- Connects the thigh and shin linkages of a walking robot. Each has a rear link, which is a drive between two plates, and a front link.
- Datum: middle of the leg at knee height; y back, z up, mm.
- Rear pivots at y 18, z ±10.5: ball bearings of 8 mm outside, with 9.2 mm flanges, sit in the knee.
- Front pivots at y −12, z ±30.5: steel bosses with 5.02 mm spigots, 1.4 mm long with a 0.3 mm chamfer at the end, sit in the knee.
- The rear links' outer faces are 41 apart; the front links' inner faces are 49.8 apart.
- A 45 mm post with M3 ends at y 18, z 0 guides the leads.
- Links swing from 20° forward to 85° back of upright, above and below.
- Worst front pivot load: 331 N over both sides.
- 400 a year, indoors.

The knee's sides must fit between the rear and front links, 4.4 mm on each side, and leave room for bearings. Two 1.5 mm cheeks with inner faces 45 mm apart do so, and match the post. They are one folded channel of 5052-H32, laser-cut, with the pivot seats reamed.

The links fold in from behind, so the web that joins the cheeks is at the front. It is 33 mm high. The post ties the open rear edges together.

Bearing seats are 7.99 mm for a light press. Boss seats are 5.00 mm for the 5.02 mm spigots. Both have 0.3 mm chamfers on the outer face. That chamfer and the one on the spigot's end leave 0.8 mm of contact in a boss seat, so half of 331 N on 5 × 0.8 mm gives 41 N/mm².

Each cheek runs from the high front pivots to the close rear pair, with a window cut between them. Top and bottom are alike, so it fits either way up.

The part in OpenSCAD (millimetres):

```openscad
// Knee.

$fn = 96;

T = 1.5;
M3_CLEAR = 3.4;
YOKE = 22.5;
EDGE = 0.3;
FRONT_Y = -12;
FRONT_Z = 30;
REAR_Y = 18;
REAR_Z = 50;
KNEE_REAR = 10.5;
KNEE_FRONT = KNEE_REAR + REAR_Z - FRONT_Z;
KNEE_WEB = 33;
KNEE_POST_R = 6;
BEARING_D = 8;
BEARING_SEAT = BEARING_D - 0.01;
SPIGOT_SEAT = 5;
eps = 0.01;

function unit(v) = v / norm(v);

// The points of the arc of radius r that rounds corner c between its neighbours a and b.
function rounded(a, c, b, r) =
    let (
        u = unit(a - c),
        v = unit(b - c),
        turn = acos(u * v) / 2,
        reach = r / tan(turn),
        centre = c + unit(u + v) * r / sin(turn),
        p = c + u * reach - centre,
        q = c + v * reach - centre,
        start = atan2(p.y, p.x),
        swing = atan2(q.y, q.x) - start,
        sweep = swing - 360 * round(swing / 360),
        n = max(2, ceil(abs(sweep) * $fn / 360))
    )
    [for (i = [0:n]) centre + r * [cos(start + sweep * i / n), sin(start + sweep * i / n)]];

// Adds the mirror image of the upper corners below the y axis of the flank.
function both_ends(corners) = concat(
    corners,
    [for (i = [len(corners) - 1:-1:0]) [corners[i][0], -corners[i][1], corners[i][2]]]
);

// A closed outline through corners [x, y, radius].
module contour(corners) {
    n = len(corners);
    xy = [for (c = corners) [c[0], c[1]]];
    polygon([
        for (i = [0:n - 1])
            each rounded(xy[(i + n - 1) % n], xy[i], xy[(i + 1) % n], corners[i][2])
    ]);
}

module holes(places, d) {
    for (p = places) translate(p) circle(d = d);
}

// Chamfers the outer mouths of the reamed holes of this size.
module lead_in(places, d) {
    for (p = places)
        translate([p.x, p.y, T - EDGE - eps])
            cylinder(h = EDGE + 2 * eps, r1 = d / 2 - eps, r2 = d / 2 + EDGE + eps);
}

half = YOKE - T;
fold = FRONT_Y - KNEE_POST_R;
top = KNEE_FRONT + KNEE_POST_R;
upper = [
    [fold, top, KNEE_POST_R],
    [FRONT_Y + 3, top, 4],
    [FRONT_Y + 8, KNEE_FRONT + 1, 4],
    [13, 22, 6],
    [REAR_Y + 7, 18.5, 6]
];
window = [[FRONT_Y + 7, 25, 1.5], [REAR_Y - 7.5, 16, 2]];
spigots = [[FRONT_Y, KNEE_FRONT], [FRONT_Y, -KNEE_FRONT]];
bearings = [[REAR_Y, KNEE_REAR], [REAR_Y, -KNEE_REAR]];

module flank() {
    translate([YOKE, 0, 0]) rotate([90, 0, 90])
        difference() {
            linear_extrude(T) difference() {
                contour(both_ends(upper));
                contour(both_ends(window));
                holes(spigots, SPIGOT_SEAT);
                holes(bearings, BEARING_SEAT);
                holes([[REAR_Y, 0]], M3_CLEAR);
            }
            lead_in(bearings, BEARING_SEAT);
            lead_in(spigots, SPIGOT_SEAT);
        }
}

module bend_core() {
    translate([-half, fold]) square([2 * half, 10]);
}

// The front web with its two square bends, reaching just into the flanks.
module web() {
    linear_extrude(KNEE_WEB, center = true) difference() {
        offset(r = 2 * T) bend_core();
        offset(r = T) bend_core();
        translate([-YOKE - 2 * T, fold + eps]) square([2 * (YOKE + 2 * T), 20]);
    }
}

union() {
    flank();
    mirror([1, 0, 0]) flank();
    web();
}
```
